The first gear inside a model truck's gearbox sits on the shaft that the slipper clutch drives. We need 20,000 a year.

Datum: the middle between the shaft's two ball bearings, whose inner rings, 6.8 mm across, face each other at ±7.5 mm. The shaft is round here, 4.99 mm thick, and may be drilled across. Nothing else holds it endwise, so your gear has to do that too.

It drives a 28-tooth gear of module 0.5 and 20 degree pressure angle, 13.5 mm away, whose teeth run from +0.4 to +7.0 mm. On the minus side of the datum, that neighbour's shaft carries another gear, 13.6 mm across, which yours mustn't touch.

The clutch limits the torque to 0.81 N m, either way, with frequent shocks. The gearbox is greased and closed.

The centre distance fixes the teeth: 2 x 13.5 / 0.5 - 28 = 26. The tooth force is 0.81 N m on a 6.5 mm radius, or 125 N. Over a face of 6.6 mm that bends the teeth at about 110 MPa. Shocks and wear ask for a hard skin on a tough core, so I use 16MnCr5, turned, hobbed and case hardened.

Flats would carry the torque but let the shaft slide. A 2 mm cross pin does both jobs, at about 52 MPa in shear. It needs a hub, which goes on the minus side at 8.4 mm across. That clears the neighbour's second gear by 2.5 mm, and it lies below the tooth roots, so the hob runs out freely. The pin's hole is 2.1 mm, 3.5 mm from the datum. The pin is loose in it, so it must be set in the shaft with retaining compound, or it could slide out into the neighbour's second gear.

Slim collars, 6.8 mm across, end at ±7.35 mm. They touch only the bearings' inner rings and leave 0.15 mm of play at each end.

CAD program (FreeCAD, mm):

```python
"""Top gear."""

from math import acos, cos, degrees, radians, sin, tan

import FreeCAD as App
import Part
from FreeCAD import Vector

FINE_MODULE = 0.5
BACKLASH = 0.12
TOP_T = 26
BORE = 5
COLLAR = 6.8
PIN_HOLE = 2.1
GEAR_ROOM = 7.5


def flank(module, teeth, backlash=BACKLASH):
    """Radius and half angle of an involute tooth at its root, base, pitch circle and tip."""
    pitch = module * teeth / 2
    base, involute = pitch * cos(radians(20)), lambda a: degrees(tan(a) - a)
    half = 90 / teeth - degrees(backlash / 4 / pitch) + involute(radians(20))
    root = pitch - 1.25 * module
    return [(r, half - involute(acos(min(base / r, 1)))) for r in (root, max(base, root + 0.2 * module), pitch, pitch + module)]


def gear_outline(z, module, teeth):
    rise, step = flank(module, teeth), 360 / teeth

    def tooth(k):
        polar = [(r, radians(k * step + s * half)) for s, rows in ((-1, rise), (1, rise[::-1])) for r, half in rows]
        return [Vector(r * cos(angle), r * sin(angle), z) for r, angle in polar]

    edges = []
    start = tooth(teeth - 1)[-1]
    for k in range(teeth):
        a, b, c, d, e, f, g, h = tooth(k)
        edges += [
            Part.LineSegment(start, a).toShape(),
            Part.LineSegment(a, b).toShape(),
            Part.Arc(b, c, d).toShape(),
            Part.LineSegment(d, e).toShape(),
            Part.Arc(e, f, g).toShape(),
            Part.LineSegment(g, h).toShape(),
        ]
        start = h
    return Part.Wire(edges)


GEAR_FACE, GEAR_END, PINNED_HUB, GEAR_PIN = (0.4, GEAR_ROOM - 0.5), GEAR_ROOM - 0.15, 8.4, -3.5

module = FINE_MODULE
teeth = TOP_T

gear = Part.Face(gear_outline(GEAR_FACE[0], module, teeth)).extrude(Vector(0, 0, GEAR_FACE[1] - GEAR_FACE[0]))

# Slim collars meet both bearings; the pinned hub, on the minus side, stops 0.9 short of its collar's end.
collar = Part.makeCylinder(COLLAR / 2, 2 * GEAR_END, Vector(0, 0, -GEAR_END))
hub_start = -GEAR_END + 0.9
hub = Part.makeCylinder(PINNED_HUB / 2, GEAR_FACE[0] - hub_start, Vector(0, 0, hub_start))

bore = Part.makeCylinder(BORE / 2, 2 * GEAR_ROOM, Vector(0, 0, -GEAR_ROOM))
pin_hole = Part.makeCylinder(PIN_HOLE / 2, 10, Vector(0, -5, GEAR_PIN), Vector(0, 1, 0))

result = gear.fuse(hub).fuse(collar).cut(bore).cut(pin_hole).removeSplitter()
Part.show(result)
```
